- Drives the camshaft gear of a hand-cranked engine model at half crank speed.
- Mates with a 34-tooth gear: module 1.5, 20 degrees, 4.5 mm wide, 38.25 mm between centres. Plastic bearings, so the mesh needs generous play.
- Shaft: 8 mm, with a flat 3.3 mm from the axis over its last 14 mm. The pinion's inner face sits at the flat's inner end, against a 14 mm wave washer that presses with 15 N.
- Must be removable, and locked by an M3 x 8 pan head screw on the flat.
- One tooth is centred on the flat's direction. The second tooth clockwise from it, seen from outside, must be marked for timing.
- Drive torque under 20 N mm.
- Bright metal look; 5,000 a year at toy-like cost.

Half speed against 34 teeth means 17, which is also about the fewest that a 20 degree gear can have without undercut. The torque puts less than 2 N on a tooth, so chrome-plated ABS does, moulded with its teeth. Each tooth is thinned by 0.125 mm, for 0.25 mm of play in the mesh when the mating gear is thinned alike.

The D-bore turns with the shaft's flat and stops at its end, so the pinion finds its own place. The hub is 13 mm long. This puts the screw 8.5 mm from the inner face, where its 5.6 mm head clears the 4.5 mm wide teeth.

An M3 thread in ABS would soon strip. A lug on the hub, 8.5 mm wide, holds a heat-set brass insert instead. It reaches 9.6 mm from the axis and so stays inside the teeth's root circle. The insert's hole is stopped off for the plating, because the brass must melt into bare ABS to hold. A small dimple, 0.5 mm deep, marks the timing tooth.

The part in CadQuery (millimetres):

```python
"""Pinion."""

from math import acos, cos, degrees, radians, sin, sqrt, tan
import cadquery as cq

DRAFT, SEAT_DRAFT = 1, 0.6
CLEAR = 3.2
SHAFT_FLAT = 3.3
SLIP_D = 8.1
MODULE = 1.5
PINION_TEETH = 17
PRESSURE_ANGLE = 20
BACKLASH = 0.25
GEAR_W, GEAR_HUB_D, GEAR_HUB_L, GEAR_SCREW_Z = 4.5, 16, 13, 8.5
GEAR_LUG_R, GEAR_LUG_W, LUG_CORE_X, LUG_CORE_D, LUG_CORE_L = 9.6, 8.5, 6.5, 3, 4.5  # the lug holds the set screw's brass insert
INSERT_D = 4
INSERT_DEPTH = 5
PINION_MARKS = (-2,)
MARK_D = 1.4
INSERT_SEAT = GEAR_LUG_R - GEAR_SCREW_Z * tan(radians(DRAFT))  # flush with the lug's drafted face


def polar(radius, angle):
    return radius * cos(radians(angle)), radius * sin(radians(angle))


def gear_outline(teeth):
    """Involute teeth, the first on +x."""
    pitch_r = MODULE * teeth / 2
    base_r, root_r, tip_r = pitch_r * cos(radians(PRESSURE_ANGLE)), pitch_r - 1.25 * MODULE, pitch_r + MODULE
    involute = lambda r: degrees(tan(acos(base_r / r)) - acos(base_r / r))
    half = lambda r: degrees((MODULE * radians(90) - BACKLASH / 2) / 2 / pitch_r) + involute(pitch_r) - involute(r)
    foot_r = max(base_r, root_r + 0.4 * MODULE)
    mid_r = (foot_r + tip_r) / 2
    outline = cq.Workplane("XY").moveTo(*polar(foot_r, -half(foot_r)))
    for k in range(teeth):
        a, step = 360 * k / teeth, 360 / teeth
        outline = (
            outline.threePointArc(polar(mid_r, a - half(mid_r)), polar(tip_r, a - half(tip_r)))
            .lineTo(*polar(tip_r, a + half(tip_r)))
            .threePointArc(polar(mid_r, a + half(mid_r)), polar(foot_r, a + half(foot_r)))
            .threePointArc(polar(root_r, a + step / 2), polar(foot_r, a + step - half(foot_r)))
        )
    return outline.close()


def seat_outline(z, grow):
    """The shaft's D section at height z, larger by grow all round."""
    r, flat = SLIP_D / 2 + grow, SHAFT_FLAT + 0.05 + grow
    y = sqrt(r**2 - flat**2)
    return cq.Workplane("XY", origin=(0, 0, z)).moveTo(flat, y).threePointArc((-r, 0), (flat, -y)).close().val()


teeth = PINION_TEETH
marks = PINION_MARKS

gear = (
    gear_outline(teeth)
    .extrude(GEAR_W)
    .faces(">Z")
    .workplane(origin=(0, 0, 0))
    .pushPoints([polar(MODULE * (teeth / 2 - 0.8), 360 * k / teeth) for k in marks])
    .hole(MARK_D, 0.5)
)

hub = cq.Workplane("XY").circle(GEAR_HUB_D / 2).extrude(GEAR_HUB_L, taper=DRAFT)
lug_outline = (
    cq.Sketch()
    .push([(GEAR_LUG_R / 2, 0)])
    .rect(GEAR_LUG_R, GEAR_LUG_W)
    .reset()
    .vertices()
    .fillet(1)
)
lug = cq.Workplane("XY").placeSketch(lug_outline).extrude(GEAR_HUB_L, taper=DRAFT)
lug_core = cq.Workplane("XY").center(LUG_CORE_X, 0).circle(LUG_CORE_D / 2).extrude(LUG_CORE_L, taper=DRAFT)

# the shaft seat widens from the middle of the hub towards both ends
middle = GEAR_HUB_L / 2
grow = GEAR_HUB_L * tan(radians(SEAT_DRAFT))
seat_up = cq.Solid.makeLoft([seat_outline(middle, 0), seat_outline(middle + GEAR_HUB_L, grow)])
seat_down = cq.Solid.makeLoft([seat_outline(middle, 0), seat_outline(middle - GEAR_HUB_L, grow)])

# insert pocket, open outwards, and the screw's clearance hole into the seat
insert = (
    cq.Workplane("YZ", origin=(INSERT_SEAT - INSERT_DEPTH, 0, GEAR_SCREW_Z))
    .circle(INSERT_D / 2)
    .extrude(2 * INSERT_DEPTH)
)
screw = (
    cq.Workplane("YZ", origin=(INSERT_SEAT, 0, GEAR_SCREW_Z))
    .circle(CLEAR / 2)
    .extrude(-(GEAR_LUG_R - 1))
)

result = (
    gear.union(hub)
    .union(lug)
    .cut(lug_core)
    .cut(cq.Workplane(obj=seat_up))
    .cut(cq.Workplane(obj=seat_down))
    .cut(insert)
    .cut(screw)
)
```
